In each pole of a 160 A fuse switch, a lug joins either end of the fuse to the moving blades. One design must serve both ends, turned half round. Datum for the lower one: the rotor's axis and the pole's mid-plane.

- The fuse tag, 19 mm wide, seats 42 mm forward of the axis. Its screw is M8, 47 mm below the axis, or M5, 36.5 mm below. A nut block's face lies 39 mm forward.
- Two blades, 10 mm wide and 24 mm in radius, grip a 3 mm contact that lies 5 to 8 mm beside the mid-plane. They stand 26° below the forward line in ON and 18° above it in OFF; at the upper lug, 64° and 108° above it. The open gap must be 8 mm.
- The housing's front wall, 28 to 30 mm forward, has a slot for the contact from 9 to 25 mm below the axis. The lug must not pull out forwards.
- Cover walls: 16 mm either side of the mid-plane.
- Current density under 4.5 A/mm².
- 160,000 a year.

Fuse seat and blade contact stand at right angles, so the lug is one piece of 3 mm copper strip, pierced, notched and folded in a progressive die. A joint between two pieces would add heat. Silver keeps the contact faces conducting.

The fold is 16 mm long, with an inside radius of one thickness. A notch beside it frees the bend but narrows the plate, so the far edge swells out to 13 mm from the mid-plane. That keeps 15 × 3 = 45 mm² there; a straight edge would leave 36. The narrowest place on the way to the M8 screw runs through the M5 hole: 5.1 mm of copper from the notch's corner to the hole and 7.35 mm from the hole to the far edge, (5.1 + 7.35) × 3 = 37 mm². That gives 160 / 37 = 4.3 A/mm², just under the limit.

The contact's inner corner is cut off at 45°. The open blades then stand 8.5 mm away, where a square corner would leave 6.3. Behind the housing wall the contact is 3 mm taller than its slot, and this shoulder stops the lug from coming out forwards.

Between the two screw holes 3.6 mm of copper remains, more than the sheet's thickness, so both can be pierced.

The model, in FreeCAD:

```python
"""Fuse lug."""

import FreeCAD as App
import Part
from FreeCAD import Vector

BACK = 30
WALL = 2
BAR_W = 20
BAR_T = 3
M8_HOLE, M5_HOLE = 8.4, 5.3  # for the fuse's screw, M8 or M5
CONTACT_X, BEND_R, SEAT_FACE = 6.5, 3, 42
BEND_X = CONTACT_X - BAR_T / 2 - BEND_R
A4_CENTRES = 94
A2_CENTRES = 73
FUSE_LONG = 110
TONGUE_EDGE = 9
TONGUE_TOE = 16
LUG_FOLD = (9, 25)


def outline(points):
    return Part.Face(Part.makePolygon(points + points[:1]))


def hole(d, z):
    return Part.makeCylinder(d / 2, SEAT_FACE - BACK, Vector(0, -SEAT_FACE, z), Vector(0, 1, 0))


# (x, z) of the plate and (y, z) of the tongue
LUG_PLATE = [(x, -z) for x, z in [(BEND_X, LUG_FOLD[0]), (BEND_X, 29), (BAR_W / 2, 29), (BAR_W / 2, FUSE_LONG / 2), (-BAR_W / 2, FUSE_LONG / 2), (-BAR_W / 2, 35),
                                  (-13, 32), (-13, 20), (-4, LUG_FOLD[0])]]
LUG_TONGUE = [(-f, -z) for f, z in [(SEAT_FACE - BAR_T - BEND_R, LUG_FOLD[0]), (TONGUE_TOE, TONGUE_EDGE), (TONGUE_EDGE, TONGUE_TOE), (TONGUE_EDGE, 22), (15, 28),
                                    (BACK - WALL - 0.2, 28), (BACK - WALL - 0.2, LUG_FOLD[1]), (SEAT_FACE - BAR_T - BEND_R, LUG_FOLD[1])]]


def folded(face, plate, tongue):
    """A copper plate that faces front, with a contact tongue folded back from it."""
    front = outline([Vector(x, -face, z) for x, z in plate]).extrude(Vector(0, BAR_T, 0))

    top, bottom = tongue[0][1], tongue[-1][1]
    section = outline([
        Vector(BEND_X, -face, bottom),
        Vector(BEND_X, BAR_T - face, bottom),
        Vector(BEND_X, BAR_T - face, top),
        Vector(BEND_X, -face, top),
    ])
    bend = section.revolve(Vector(BEND_X, BAR_T + BEND_R - face, 0), Vector(0, 0, 1), 90)

    side = outline([Vector(CONTACT_X - BAR_T / 2, y, z) for y, z in tongue]).extrude(Vector(BAR_T, 0, 0))
    return front.multiFuse([bend, side]).removeSplitter()


# M8 for A4 fuses, M5 for A2 and A3
part = folded(SEAT_FACE, LUG_PLATE, LUG_TONGUE)
part = part.cut(hole(M8_HOLE, -A4_CENTRES / 2))
part = part.cut(hole(M5_HOLE, -A2_CENTRES / 2))

result = part
Part.show(result)
```
